Two 3.2 mm aluminium plates form the frame of a servo, and their inner faces must stand 26 mm apart. Three identical posts do this, along with a fourth of another kind, so we need 1,500 a year. The plates have a bore for each end of a post: 6.0 mm at one post, which has to locate the plates, and 6.2 mm at the other two.

The three posts together also lead 9 W of heat from one plate to the other, with no more than 10 K lost on the way. Side load is up to 70 N on one post. A nut nearby limits the post to 13 mm across. The frame must open and close again with hand tools.

Heat settles the material. In 6061, three posts of 11 mm with a 4 mm thread lose 0.026 / (167 × 3 × 82e-6) × 9 W = 5.7 K.

The post is turned from bar: the body and one spigot first, the other spigot in a collet. The shoulders are 26 mm apart and bear on the plates. They're masked from the anodising, so that heat passes metal to metal.

Each spigot is 5.98 mm across, which locates in a 6.0 mm bore and is free in a 6.2 mm one, so one piece serves all three places. At 2.6 mm long it ends 0.6 mm inside the plate, and the M4 screw's head pulls the plate onto the shoulder. The thread is 9 mm deep in an 11.5 mm hole. The spigot is the weakest section, and 70 N on its 15 mm² is under 5 MPa in shear. Bending asks more: 70 N at half the post's length, 13 mm, is 0.9 N m. The clamped shoulder takes most of that, but even the spigot alone, with its 16.8 mm³, would see 54 MPa, under a quarter of the 240 MPa at which 6061-T6 yields.

The model, in CadQuery:

```python
"""Spacer post."""

import cadquery as cq

LEAD_IN = 0.4  # chamfer of the spigots' ends
M4 = 4
M4_PITCH = 0.7
POST_D, POST_L = 11, 26
SPIGOT_D, SPIGOT_L = 6, 2.6
SPIGOT_PLAY = 0.02
POST_THREAD_L, POST_DRILL_L = 9, 11.5


# From the middle to one end.
half = (
    cq.Workplane("XY")
    .circle(POST_D / 2)
    .extrude(POST_L / 2)
    .faces(">Z")
    .edges()
    .chamfer(0.3)
    .faces(">Z")
    .workplane()
    .circle((SPIGOT_D - SPIGOT_PLAY) / 2)
    .extrude(SPIGOT_L)
    .faces(">Z")
    .edges()
    .chamfer(LEAD_IN)
    .faces(">Z")
    .workplane()
    .cboreHole(M4 - M4_PITCH, M4, POST_THREAD_L, POST_DRILL_L)
)

result = half.mirror("XY", union=True)
```
